The cut end of an S5M toothed belt, 30 mm wide with 5 mm pitch, must be held against a pull of up to 1,800 N. It lies in a steel sleeve whose tunnel is 35 mm long, 30.6 mm wide and 8 mm high, with a 5 mm floor. The belt's back, 1.5 mm thick, lies against the tunnel's roof with its teeth down. Design the piece that fills the space below and holds the teeth. Two M4 screws through the floor, 8 mm either side of the tunnel's middle, push it up. The belt pulls out of one end of the tunnel; beyond the other end there is free space, but any rigid part that stands out there must pass a 27.5 mm slot during fitting. Each axis has two, so 3,000 are made a year.

The belt should be held by its teeth, and the plate by a positive stop, not by the friction of two small screws.

The plate is 30 mm wide and 6 mm thick, which leaves 0.5 mm of height to slide it in together with the belt. Seven of its eight grooves, at 5 mm pitch, lie under the tunnel's roof and share the pull at 1,800 / 7 = 257 N a tooth. They leave 0.1 mm of play round the belt's tooth, and their edges are rounded.

At the end away from the pull the plate runs 5 mm past the sleeve and turns down 3 mm as a heel. Pressed up, the heel overlaps the sleeve's floor by 2.5 mm and carries the pull into it. It is 26 mm wide, so it passes the 27.5 mm slot.

Investment casting in 304 stainless gives grooves and heel in one step. Tumbling removes burrs that could cut the belt.

CAD program (CadQuery, mm):

```python
"""Clamp plate."""

import math

import cadquery as cq

BELT_PITCH = 5
CORD_OFFSET = 0.48                      # cord line above the belt's land
TOOTH_W, TOOTH_H, TOOTH_R = 3.25, 1.91, 0.5                     # the flanks are arcs of the tooth's width, about points on the cord line
GROOVE_TIP_R = 0.55
SLOT_R = 0.5
CLAMP_L = 35
PLATE_W, PLATE_T, PLATE_TEETH, TOOTH_PLAY = 30, 6, 8, 0.1       # S5M-toothed plate under the belt
HEEL_W, HEEL_T, HEEL_H = 26, BELT_PITCH, 3                      # takes the belt's pull into the sleeve, and passes the 27.5 mm slot


def tooth_form(width, flank_r, depth, corner_r):
    """An S5M tooth or groove, as long as the plate is wide. It points down from the cord line, where it has that width; depth counts from the belt's land."""
    angle = math.asin((CORD_OFFSET + depth) / flank_r)

    def flank(side, a):
        return side * (width / 2 - flank_r + flank_r * math.cos(a)), CORD_OFFSET - flank_r * math.sin(a)

    return (
        cq.Workplane("XZ", origin=(0, PLATE_W / 2, 0))
        .moveTo(*flank(-1, 0))
        .threePointArc(flank(-1, angle / 2), flank(-1, angle))
        .lineTo(*flank(1, angle))
        .threePointArc(flank(1, angle / 2), flank(1, 0))
        .close()
        .extrude(PLATE_W)
        .edges("|Y and <Z")
        .fillet(corner_r)
    )


end = CLAMP_L / 2
groove = tooth_form(TOOTH_W + 2 * TOOTH_PLAY, TOOTH_W + TOOTH_PLAY, TOOTH_H + TOOTH_PLAY, TOOTH_R)
grooves = (
    cq.Workplane("XY", origin=(-HEEL_T / 2, 0, 0))
    .rarray(BELT_PITCH, 1, PLATE_TEETH, 1)
    .eachpoint(lambda loc: groove.val().moved(loc))
)
corners = (
    cq.Workplane("XY", origin=(-end - HEEL_T, 0, -PLATE_T - HEEL_H))
    .rarray(1, PLATE_W, 1, 2)
    .box(2 * (HEEL_T + SLOT_R), PLATE_W - HEEL_W, PLATE_T + HEEL_H, centered=(True, True, False))
)
plate = (
    cq.Workplane("XZ", origin=(0, PLATE_W / 2, 0))
    .polyline([
        (-end - HEEL_T, -PLATE_T - HEEL_H),
        (-end, -PLATE_T - HEEL_H),
        (-end, -PLATE_T),
        (end, -PLATE_T),
        (end, 0),
        (-end - HEEL_T, 0),
    ])
    .close()
    .extrude(PLATE_W)
    .edges("|Y and (not >Z)")
    .fillet(SLOT_R)
    .cut(grooves)
    .edges("|Y and >Z and (not <X) and (not >X)")
    .fillet(GROOVE_TIP_R)
    .cut(corners)
)

result = plate
```
